The lower half of a sterile vent housing is needed, 20,000 a year. It carries a filter membrane and leads air to a bottle at 1 mL/s, with up to 0.1 bar across the membrane in either direction.

Take the membrane's mid-plane as zero, upward positive:
- Membrane: 25 mm disc, 0.2 mm thick, PTFE on polypropylene backing. Its edge must be airtight.
- Upper half, in medical polypropylene: a 26.1 mm spigot that ends at +0.25 mm, inside it a land of 24.6 mm that presses on the membrane's edge at +0.08 mm, and a 28 mm flange that lands on your part at +1 mm. This joint is permanent and airtight, without glue.
- A rim is later moulded round the 28 mm edge; its steel closes on your lower face inside 25.2 mm.
- Below: a male luer slip to ISO 80369-7, tip 3.96 mm, 6% taper, at least 7.5 mm long. It also pushes into soft tubing of 3.2 mm bore, held by a tie.

Gamma sterilised.

Both the membrane's backing and the upper half are polypropylene. Choosing the same medical grade lets me heat-seal the one and weld the other, with no glue. It must be a grade stabilised for gamma, which makes plain polypropylene brittle.

Gamma also breaks down PTFE, so a membrane of it can crack and no longer keep the air sterile. The membrane must therefore change before anything is ordered: I ask its designer for hydrophobic PVDF on a gamma-stabilised polypropylene backing, with the same pores, 25 mm across and 0.2 mm thick. This part's seat is drawn for that disc, and the backing still heat-seals to it.

The weld is a shear joint. As moulded, a ledge stands 0.4 mm too high and 0.25 mm into the spigot's path on each side. Ultrasound melts it until the upper flange lands. The wall around the spigot is 0.95 mm thick. A small lead-in centres the halves and takes up melt. The program draws the part as welded; the mould is made from it with `welded = false`.

Twelve ribs, 0.7 mm wide, stand 0.15 mm below the membrane. It breathes over its open face and leans on them only under pressure; the middle stays free for the air passage.

The luer stem is 10.8 mm long, longer than the standard asks, and the mould forms its cone without a seam. It stretches the tubing by 24% at the tip and more further up. A luer can't have a barb, so the tie has to hold the tube.

CAD program (OpenSCAD, mm):

```openscad
// Filter base. As moulded, a lead-in centres the top on a ledge; as welded, the ledge's melt fills the lead-in and the trap round the membrane.

$fn = 96;
eps = 0.01;

BARB_BORE = 2.25;
HOUSING_D = 28;
HOUSING_H = 1.7;
CHAMBER_D = 22;
CHAMBER_H = 0.7;
STEP_H = 1;
// shear joint: the top's spigot melts the base's ledge down until its flange lands
WELD_D = 26.1;
WELD_Z = 0.25;
COLLAPSE = 0.4;
PINCH = 0.16;
SEAT_D = 25.6;
// they stand 0.15 clear of the membrane
RIBS = 12;
RIB_W = 0.7;
RIB_H = 0.45;
LUER_TAPER = 0.06;
LUER_TIP = 3.96;
STEM_Z = -12.5;

welded = true;  // as in the finished filter; false gives the part to be moulded, with its ledge

root = LUER_TIP - LUER_TAPER * (STEM_Z + HOUSING_H);
luer = [
    [BARB_BORE / 2 + 0.25, -CHAMBER_H],
    [BARB_BORE / 2, STEM_Z],
    [LUER_TIP / 2, STEM_Z],
    [root / 2, -HOUSING_H]
];

spigot = WELD_D / 2;
seat = SEAT_D / 2;
ledge = WELD_Z + COLLAPSE;
weld = welded
    ? [[spigot, STEP_H], [spigot, WELD_Z], [seat - 0.2, WELD_Z], [seat - 0.2, -PINCH / 2]]
    : [[spigot + 0.2, STEP_H], [spigot + 0.05, ledge + 0.1], [seat, ledge - 0.05], [seat, -PINCH / 2]];

// Radial ribs that back the membrane under pressure and leave the middle open.
module filter_ribs() {
    length = CHAMBER_D / 2 - 3.5;
    for (i = [0 : RIBS - 1])
        rotate([0, 0, i * 360 / RIBS])
            translate([CHAMBER_D / 4 + 2 - length / 2, -RIB_W / 2, -CHAMBER_H - eps])
                cube([length, RIB_W, RIB_H + eps]);
}

// Outline of the flange, from its outer face over the weld and the membrane's seat into the chamber.
filter_joint = concat(
    [[HOUSING_D / 2, -HOUSING_H], [HOUSING_D / 2, STEP_H]],
    weld,
    [[CHAMBER_D / 2, -PINCH / 2], [CHAMBER_D / 2, -CHAMBER_H]]
);

union() {
    rotate_extrude()
        polygon(concat(luer, filter_joint));
    filter_ribs();
}
```
